Flooded inside a jet-swimming robot, this block guides a toothed rack and seals a motor's 6 mm shaft against 1 bar; five a year. From the shaft's axis on the motor-side face, x forward and y up, it meets a motor plate 26.4 mm across and 2 thick with four screw heads, 4.5 by 2.5, on a 17 mm circle; a motor case with a 47 mm collar, 24.5 bore and three M3 screws on a 40 circle; a gear 19 across, from 7.5 to 13.5 mm out; a steel rack 6 wide and 8 high, centred at y = -11.7 and 10.85 out, whose lug reaches y = -32.7 and strikes a rubber stop facing forward at x = 18; a cover 4 thick that carries the gear's outer bush, on two 3 mm dowels and four M3 screws that come through the frame; and a frame socket 16.4 high, flared at 45 degrees to 23 at its mouth, that runs back 16 mm from x = -24. The gear drives with 111 N, and in a stall with 1,350 N mm / 8.5 mm = 159 N, the stop takes 500 N, and a knock puts 5.9 N m on the rack at its rear mouth.

Steel has to slide here with water as the only lubricant, and O-rings need smooth seats, so the block is milled from acetal plate. The rack's way, the shaft's seat and the dowel holes are cut in one set-up, which holds the gear's centre distance at the cover's end. The motor plate's recess holds it at the motor's end, and is cut from the other face with the block centred afresh on the shaft's hole.

The way is 6.3 by 8.3 mm, open on one side for a cover. A nose runs back into the frame's socket and makes it 65 mm long, so a knock from the side becomes a couple of about 5,900 / 65 = 90 N. Under the rack the wall ends at the stop's lane, 48 mm from the rear mouth, so an upward knock makes 5,900 / 48 = 123 N.

Of the 14 mm thickness, 7 stay behind the gear's pocket, and the motor plate sinks 2.1 into that wall. The wall holds an 8.6 mm seat, 3.4 deep, for two 1.5 mm O-rings, and blind pockets for the motor's screw heads, which bear the torque. A face groove seals the case. The gear's pocket opens upward for a hex key and for flushing. Below the way, a keyhole holds the rubber stop, and an open lane lets it bulge.

CAD program (CadQuery, mm):

```python
"""Rack guide."""

import math
import cadquery as cq

M3 = 3
LEAD = 0.5  # lead-in of seats and spigots
FACE_GROOVE_W = 2.7
FACE_GROOVE = 1.5
MODULE = 1
TEETH = 17
PITCH_R = MODULE * TEETH / 2
RACK_W, RACK_H, RACK_PLAY, RACK_TIP = 6, 8, 0.3, 0.8  # its teeth stand so high over the pitch line
RACK_Y = RACK_TIP - PITCH_R - RACK_H / 2
GUIDE_T, GUIDE_HALF, GUIDE_TOP, GUIDE_BOTTOM, GUIDE_R = 14, 24, 20, -35, 3.5
NOSE_L, NOSE_H, NOSE_ROOT_R = 17, 16, 3.5  # the guide runs on into the frame's socket
GUIDE_WALL, POCKET_R = 7, 11  # between motor and gear
RACK_Z = GUIDE_T - (RACK_W + RACK_PLAY) / 2
COVER_SCREWS = [(-19.5, 15.5), (-19.5, -27.5), (20, -1), (-4, -27.5)]
DOWELS = [(-11, -23), (19.5, 15.5)]
DOWEL_D = 3
PAD_L = 11
PAD_W = 14
PAD_X = 7
PAD_Y = -25.5
PAD_HEAD_D, PAD_HEAD_AT, PAD_NECK = 6, 4, 4.5  # its head lies in a keyhole behind it
PAD_PLACE = (PAD_X, PAD_Y, GUIDE_T - RACK_W - RACK_PLAY)
MOTOR_PCD = 17
MOTOR_SCREWS = 4
MOTOR_TURN = -30  # turns the motor's and the case's screws; one of the case's lies straight down
MOTOR_PLATE_D = 26.5
MOTOR_PLATE_T = 2
MOTOR_PLATE_PLAY = 0.1
MOTOR_KEY_D, MOTOR_KEY = 4.7, 4.7  # blind pockets for its screws' heads, which bear the torque
SHAFT_SEAT_D = 8.6
SHAFT_SEAT = 3.4
SHAFT_HOLE_D = 6.3
CAN_PCD = 40
CAN_SCREWS = 3
CAN_SEAL_D = 29


def polar(r, angle):
    return r * math.cos(math.radians(angle)), r * math.sin(math.radians(angle))


def circle_of(pcd, count, start=0):
    return [polar(pcd / 2, start + k * 360 / count) for k in range(count)]


MOTOR_SEATS = circle_of(MOTOR_PCD, MOTOR_SCREWS, 180 / MOTOR_SCREWS + MOTOR_TURN)
CAN_THREADS = circle_of(CAN_PCD, CAN_SCREWS, 180 / CAN_SCREWS + MOTOR_TURN)


def guide_body():
    nose = (
        cq.Workplane("XY")
        .center(-GUIDE_HALF, RACK_Y)
        .rect(2 * NOSE_L, NOSE_H)
        .extrude(GUIDE_T)
        .edges("|Z")
        .fillet(2)
    )
    return (
        cq.Workplane("XY")
        .center(0, (GUIDE_TOP + GUIDE_BOTTOM) / 2)
        .rect(2 * GUIDE_HALF, GUIDE_TOP - GUIDE_BOTTOM)
        .extrude(GUIDE_T)
        .edges("|Z")
        .fillet(GUIDE_R)
        .union(nose)
        .edges("|Z")
        .filter(lambda e: abs(e.Center().x + GUIDE_HALF) < 0.01 and abs(e.Center().y - RACK_Y) < NOSE_H / 2 + 0.01)
        .fillet(NOSE_ROOT_R)
    )


def pad_outline():
    """The origin is the middle of the face that the pad stands on."""
    return (
        cq.Sketch()
        .push([(PAD_L / 2, 0)])
        .rect(PAD_L, PAD_W)
        .reset()
        .push([(-PAD_HEAD_AT / 2, 0)])
        .rect(PAD_HEAD_AT, PAD_NECK)
        .reset()
        .push([(-PAD_HEAD_AT, 0)])
        .circle(PAD_HEAD_D / 2)
        .reset()
    )


# the gear's pocket, open upward for the key and for flushing
gear_pocket = (
    cq.Workplane("XY", origin=(0, 0, GUIDE_WALL))
    .moveTo(-POCKET_R, GUIDE_TOP)
    .lineTo(-POCKET_R, 0)
    .threePointArc((0, -POCKET_R), (POCKET_R, 0))
    .lineTo(POCKET_R, GUIDE_TOP)
    .close()
    .extrude(GUIDE_T)
)

rack_slot = cq.Workplane("XY", origin=(0, RACK_Y, RACK_Z)).box(
    4 * GUIDE_HALF, RACK_H + RACK_PLAY, RACK_W + RACK_PLAY
)

# the lug's lane, where the pad has room to bulge
lane = cq.Workplane("XY", origin=(PAD_X, GUIDE_BOTTOM, GUIDE_T - RACK_W - RACK_PLAY)).box(
    GUIDE_HALF, RACK_Y - GUIDE_BOTTOM, RACK_W + RACK_PLAY, centered=False
)

pad = cq.Workplane("XY", origin=PAD_PLACE).placeSketch(pad_outline()).extrude(GUIDE_T)

shaft_seat = (
    cq.Workplane("XZ")
    .polyline(
        [
            (0, 0),
            (SHAFT_HOLE_D / 2, 0),
            (SHAFT_HOLE_D / 2, GUIDE_WALL - SHAFT_SEAT),
            (SHAFT_SEAT_D / 2, GUIDE_WALL - SHAFT_SEAT),
            (SHAFT_SEAT_D / 2, GUIDE_WALL - LEAD),
            (SHAFT_SEAT_D / 2 + 0.3, GUIDE_WALL),
            (0, GUIDE_WALL),
        ]
    )
    .close()
    .revolve(360, (0, 0, 0), (0, 1, 0))
)

motor_plate = cq.Workplane("XY").circle(MOTOR_PLATE_D / 2).extrude(MOTOR_PLATE_T + MOTOR_PLATE_PLAY)
motor_keys = cq.Workplane("XY").pushPoints(MOTOR_SEATS).circle(MOTOR_KEY_D / 2).extrude(MOTOR_KEY)
seal_groove = (
    cq.Workplane("XY")
    .circle(CAN_SEAL_D / 2 + FACE_GROOVE_W)
    .circle(CAN_SEAL_D / 2)
    .extrude(FACE_GROOVE)
)
screw_holes = cq.Workplane("XY").pushPoints(COVER_SCREWS + CAN_THREADS).circle(M3 / 2).extrude(GUIDE_T)
dowel_holes = cq.Workplane("XY").pushPoints(DOWELS).circle(DOWEL_D / 2).extrude(GUIDE_T)

result = (
    guide_body()
    .cut(gear_pocket)
    .cut(rack_slot)
    .cut(lane)
    .cut(pad)
    .cut(shaft_seat)
    .cut(motor_plate)
    .cut(motor_keys)
    .cut(seal_groove)
    .cut(screw_holes)
    .cut(dowel_holes)
)
```
